We need the lid for a rack-mounted mains unit, 3,000 a year. Measure x from the middle, y back from the front face and z up from the underside.

The case is 433 wide and 215 deep, and its top faces lie at z = 86.79. It offers nine M3 threads: at x = ±208 with y = 22, 107.5 and 193, and at y = 206.5 with x = -140, 0 and 140. The front wall is 1.21 thick, ends at the same height and has no threads, yet the seam there must not give a straight view inside. The side walls' inner faces are at x = ±215.3.

The case's 88.9 mm rack slot has its middle at z = 44 and ends at z = 88.45, and another unit may sit right above, so nothing may stand proud. An earth wire reaches the lid at x = -60, y = 140, on an M4 clinch stud with a 4 mm shank. Indoor use, up to 45 °C.

The lid has 1.66 mm between case and rack slot, and its screws must lie flush within that. I use 1.21 mm DC01 steel, which puts the top at z = 88 and leaves 0.45 free.

It is turret-punched, bent once and powder coated. The bend turns the front edge down to z = 78, 0.3 behind the front wall. The two overlap by 8.8 mm, which closes the view through the seam without a screw. This flange stops 3.4 short of each side of the case, so it clears the side walls.

A standard M3 countersunk head is deeper than the sheet. The nine holes are therefore sunk 5.6 wide and only 0.9 deep, for undercut heads. The earth stud has a plain 4 mm hole, and the coating is masked there and in the countersinks, so the bond is on bare steel.

CAD program (FreeCAD, mm):

```python
"""Cover."""

import FreeCAD as App
import Part
from FreeCAD import Vector
from math import sqrt

W, D, H = 433, 215, 88
T = 1.21
R = 1.2
SEAM = 0.3
RELIEF = 3.4
WALL_H = H - T
INSET = 8.5
REAR_SCREWS = [(x, D - INSET) for x in (-140, 0, 140)]  # along the rear edge
LIP_SCREWS = [(s * (W / 2 - INSET), y) for s in (-1, 1) for y in (22, D / 2, D - 22)]
SINK_D = 5.6
COVER_STUD = (-60, 140)

y = T + SEAM
x = -(W / 2 - RELIEF)
bend = Vector(x, y + T + R, WALL_H - R)
to_mid = Vector(0, -1 / sqrt(2), 1 / sqrt(2))

# its front edge turns down behind the front wall
outer_low = Vector(x, y, H - 10)
outer_front = Vector(x, y, bend.z)
outer_top = Vector(x, bend.y, H)
rear_top = Vector(x, D, H)
rear_low = Vector(x, D, WALL_H)
inner_top = Vector(x, bend.y, WALL_H)
inner_front = Vector(x, y + T, bend.z)
inner_low = Vector(x, y + T, H - 10)
profile = Part.Wire([
    Part.makeLine(outer_low, outer_front),
    Part.Arc(outer_front, bend + to_mid * (R + T), outer_top).toShape(),
    Part.makeLine(outer_top, rear_top),
    Part.makeLine(rear_top, rear_low),
    Part.makeLine(rear_low, inner_top),
    Part.Arc(inner_top, bend + to_mid * R, inner_front).toShape(),
    Part.makeLine(inner_front, inner_low),
    Part.makeLine(inner_low, outer_low),
])
cover = Part.Face(profile).extrude(Vector(W - 2 * RELIEF, 0, 0))
top = Part.makeBox(W, D - y - RELIEF, T, Vector(-W / 2, y + RELIEF, WALL_H))
cover = cover.fuse(top).removeSplitter()

holes = [Part.makeCylinder(4 / 2, T + 2, Vector(*COVER_STUD, WALL_H - 1))]
for px, py in LIP_SCREWS + REAR_SCREWS:
    drill = Part.makeCylinder(SINK_D / 2 - 0.9, T + 2, Vector(px, py, WALL_H - 1))
    sink = Part.makeCone(0, SINK_D / 2, SINK_D / 2, Vector(px, py, H - SINK_D / 2))
    holes += [drill, sink]

result = cover.cut(holes)
Part.show(result)
```
